This part carries a backpack sprayer (225 N, foot 340 × 150 mm) on a trailer, outdoors. We need 3,000 a year, 4 kg at most.

Datum: centreline, standing surface, front face of the upright behind it; x right, y forward, z up.

- Upright: 54 mm wide, 41 mm deep, running past above and below. Bolts at z = 25.4 and 114.3.
- Rail below: 3/8 in screws at x = ±101.6, y = 35 and at x = 0, y = 41.35.
- Side guard, 3 mm sheet, at either end: inner face at x = ±195, bolted at y = −22, z = 57, and underneath at x = ±171, y = 137. Its lower bend needs the room outside x = ±190.
- 25 mm webbing ties down at the front centre.
- A trailer wall may stand at y = −41.

Carriage bolts have necks 9.6 mm square and 5 mm long. A jolt pulls the upright forward with 250 N, up to 432 mm up.

The part is a floor and a back wall in one bent sheet: 3 mm S235, laser cut, brushed, bent, phosphated and powder coated. In 4 mm it would weigh about 4.6 kg, over the limit.

The jolt puts 250 N × 432 mm = 108 N·m into the floor's bend, 193 MPa if shared over its 374 mm width. Near the rail screws it will be higher, so that needs a test.

The wall is 147 mm high. Side flanges and two ears on the top flange reach back 41 mm to rest on a trailer wall. The top flange has a 58 mm notch, 2 mm clear of the upright on each side. The ears' windows run right through the bend, so no hole edge lies close beside it.

The floor stops at x = ±187, clear of the guard's bend. Bolt holes are 10.8 mm square and stop the necks turning. The front lip turns down 38 mm and has a 63 × 6 mm strap slot above a 6 mm bar. A shallow notch keeps the webbing off the lip's lower edge.

The model, in FreeCAD:

```python
"""Base tray. Origin: middle of the wall's rear face, level with the top of the floor."""

import math

import FreeCAD as App
import Part
from FreeCAD import Vector

INCH = 25.4
SHEET = 3
HALF = SHEET / 2
BEND = 2 * SHEET
BEND_IN = BEND - SHEET
CORNER_R, SKIRT_R = 6, 25
HOLE = 10.3  # 13/32 in, for 3/8 in mounting screws
SQUARE, SQUARE_R = 10.8, 1  # for the necks of 3/8 in carriage bolts, with room for coat and bends
STRAP_SLOT, STRAP_BAR = 6, 6  # slots for 1 in webbing, and the bars that it loops round
POST_W = 54
FLANGE_D, EAR_D, WINDOW_D = 22, 41, 34
EAR_FROM, EAR_TO = 113, 178
WINDOW_FROM, WINDOW_TO = 118, 163
NOTCH = POST_W + 4
TRAY_W, FLOOR_W, WALL_H = 390, 374, 147
TRAY_D, LIP_H = 172, 38
SIDE_FLANGE_Z = 5
TRAY_BOLTS = (INCH, 4.5 * INCH)
SIDE_BOLT_Y, SIDE_BOLT_Z = -22, 57
FLOOR_BOLT_X, FLOOR_BOLT_Y = 171, 137
RAIL_SPAN, RAIL_Y, RAIL_OFFSET = 8 * INCH, 35, INCH / 4
LIP_SLOT, LIP_NOTCH = 63, 3


def prism(points, radii, direction):
    """Extrude a polygon whose corners are rounded to the given radii (0 for sharp)."""
    corners = []
    for i, (point, radius) in enumerate(zip(points, radii)):
        back = (points[i - 1] - point).normalize()
        ahead = (points[(i + 1) % len(points)] - point).normalize()
        half_angle = back.getAngle(ahead) / 2
        reach = radius / math.tan(half_angle)
        middle = point + (back + ahead).normalize() * (radius / math.sin(half_angle) - radius)
        corners.append((point + back * reach, middle, point + ahead * reach))
    edges = []
    for i, (start, middle, end) in enumerate(corners):
        edges.append(Part.LineSegment(corners[i - 1][2], start).toShape())
        if radii[i]:
            edges.append(Part.Arc(start, middle, end).toShape())
    return Part.Face(Part.Wire(edges)).extrude(direction)


def square_hole(start, axis, length):
    """Cutter for a carriage bolt's neck, from start along the axis."""
    h = SQUARE / 2
    hole = prism(
        [Vector(-h, -h, 0), Vector(h, -h, 0), Vector(h, h, 0), Vector(-h, h, 0)],
        [SQUARE_R] * 4,
        Vector(0, 0, length),
    )
    hole.Placement = App.Placement(start, App.Rotation(Vector(0, 0, 1), axis))
    return hole


# A rearward flange, from the upright's notch outward. Its ear has a window.
top_z = WALL_H - BEND
window = prism(
    [
        Vector(WINDOW_FROM, -WINDOW_D, top_z),
        Vector(WINDOW_TO, -WINDOW_D, top_z),
        Vector(WINDOW_TO, WINDOW_D, top_z),
        Vector(WINDOW_FROM, WINDOW_D, top_z),
    ],
    [CORNER_R] * 4,
    Vector(0, 0, BEND),
)
flange = prism(
    [
        Vector(NOTCH / 2, BEND, top_z),
        Vector(NOTCH / 2, -FLANGE_D, top_z),
        Vector(EAR_FROM - EAR_D + FLANGE_D, -FLANGE_D, top_z),
        Vector(EAR_FROM, -EAR_D, top_z),
        Vector(EAR_TO, -EAR_D, top_z),
        Vector(EAR_TO, BEND, top_z),
    ],
    [0, CORNER_R, CORNER_R, CORNER_R, CORNER_R, 0],
    Vector(0, 0, BEND),
).cut(window)

# Top flange, wall, floor and lip
tray = prism(
    [
        Vector(-FLOOR_W / 2, -EAR_D, WALL_H),
        Vector(-FLOOR_W / 2, SHEET, WALL_H),
        Vector(-FLOOR_W / 2, SHEET, 0),
        Vector(-FLOOR_W / 2, TRAY_D, 0),
        Vector(-FLOOR_W / 2, TRAY_D, -LIP_H),
        Vector(-FLOOR_W / 2, TRAY_D - SHEET, -LIP_H),
        Vector(-FLOOR_W / 2, TRAY_D - SHEET, -SHEET),
        Vector(-FLOOR_W / 2, 0, -SHEET),
        Vector(-FLOOR_W / 2, 0, WALL_H - SHEET),
        Vector(-FLOOR_W / 2, -EAR_D, WALL_H - SHEET),
    ],
    [0, BEND, BEND_IN, BEND, 0, 0, BEND_IN, BEND, BEND_IN, 0],
    Vector(FLOOR_W, 0, 0),
)
lip_corners = [
    e
    for e in tray.Edges
    if abs(e.CenterOfMass.x) > FLOOR_W / 2 - 0.1 and e.CenterOfMass.z < -LIP_H + 0.1
]
tray = tray.makeFillet(SKIRT_R, lip_corners)
trim = Part.makeBox(TRAY_W, 2 * EAR_D, BEND, Vector(-TRAY_W / 2, -EAR_D, top_z))
trim = trim.cut(flange).cut(flange.mirror(Vector(0, 0, 0), Vector(1, 0, 0)))
tray = tray.cut(trim)

# Side flanges
side_flanges = prism(
    [
        Vector(-TRAY_W / 2, -EAR_D, SIDE_FLANGE_Z),
        Vector(-TRAY_W / 2, SHEET, SIDE_FLANGE_Z),
        Vector(TRAY_W / 2, SHEET, SIDE_FLANGE_Z),
        Vector(TRAY_W / 2, -EAR_D, SIDE_FLANGE_Z),
        Vector(TRAY_W / 2 - SHEET, -EAR_D, SIDE_FLANGE_Z),
        Vector(TRAY_W / 2 - SHEET, 0, SIDE_FLANGE_Z),
        Vector(-TRAY_W / 2 + SHEET, 0, SIDE_FLANGE_Z),
        Vector(-TRAY_W / 2 + SHEET, -EAR_D, SIDE_FLANGE_Z),
    ],
    [0, BEND, BEND, 0, 0, BEND_IN, BEND_IN, 0],
    Vector(0, 0, WALL_H - BEND - SIDE_FLANGE_Z),
)
for z, radius in ((SIDE_FLANGE_Z, SKIRT_R), (top_z, CORNER_R)):
    flange_corners = [
        e
        for e in side_flanges.Edges
        if e.CenterOfMass.y < -EAR_D + 0.1 and abs(e.CenterOfMass.z - z) < 0.1
    ]
    side_flanges = side_flanges.makeFillet(radius, flange_corners)
tray = tray.fuse(side_flanges).removeSplitter()

# Round reliefs between the floor and the side flanges
reliefs = [
    e
    for e in tray.Edges
    if abs(e.CenterOfMass.z - SIDE_FLANGE_Z) < 0.1
    and abs(abs(e.CenterOfMass.x) - FLOOR_W / 2) < 0.1
    and e.CenterOfMass.y > 0
]
tray = tray.makeFillet(HALF, reliefs)

# Bolt holes in side flanges, wall and floor
side_holes = square_hole(
    Vector(-TRAY_W / 2, SIDE_BOLT_Y, SIDE_BOLT_Z), Vector(1, 0, 0), TRAY_W
)
wall_holes = [square_hole(Vector(0, 0, z), Vector(0, 1, 0), SHEET) for z in TRAY_BOLTS]
floor_holes = [
    square_hole(Vector(x, FLOOR_BOLT_Y, -SHEET), Vector(0, 0, 1), SHEET)
    for x in (-FLOOR_BOLT_X, FLOOR_BOLT_X)
]
rail_holes = [
    Part.makeCylinder(HOLE / 2, SHEET, Vector(x, y, -SHEET))
    for x, y in [(-RAIL_SPAN / 2, RAIL_Y), (0, RAIL_Y + RAIL_OFFSET), (RAIL_SPAN / 2, RAIL_Y)]
]
for hole in [side_holes] + wall_holes + floor_holes + rail_holes:
    tray = tray.cut(hole)

# Strap slot in the lip, over a notch that keeps the webbing above its lower edge
lip_notch = Part.Face(
    Part.makePolygon(
        [
            Vector(-LIP_SLOT / 2 - LIP_NOTCH, TRAY_D, -LIP_H),
            Vector(LIP_SLOT / 2 + LIP_NOTCH, TRAY_D, -LIP_H),
            Vector(LIP_SLOT / 2, TRAY_D, -LIP_H + LIP_NOTCH),
            Vector(-LIP_SLOT / 2, TRAY_D, -LIP_H + LIP_NOTCH),
            Vector(-LIP_SLOT / 2 - LIP_NOTCH, TRAY_D, -LIP_H),
        ]
    )
).extrude(Vector(0, -SHEET, 0))
slot_x = (LIP_SLOT - STRAP_SLOT) / 2
slot_bottom = -LIP_H + LIP_NOTCH + STRAP_BAR
slot_middle = slot_bottom + STRAP_SLOT / 2
slot_top = slot_bottom + STRAP_SLOT
bottom_left = Vector(-slot_x, TRAY_D, slot_bottom)
bottom_right = Vector(slot_x, TRAY_D, slot_bottom)
top_right = Vector(slot_x, TRAY_D, slot_top)
top_left = Vector(-slot_x, TRAY_D, slot_top)
strap_slot = Part.Face(
    Part.Wire(
        [
            Part.LineSegment(bottom_left, bottom_right).toShape(),
            Part.Arc(bottom_right, Vector(LIP_SLOT / 2, TRAY_D, slot_middle), top_right).toShape(),
            Part.LineSegment(top_right, top_left).toShape(),
            Part.Arc(top_left, Vector(-LIP_SLOT / 2, TRAY_D, slot_middle), bottom_left).toShape(),
        ]
    )
).extrude(Vector(0, -SHEET, 0))

result = tray.cut(lip_notch).cut(strap_slot).removeSplitter()
Part.show(result)
```
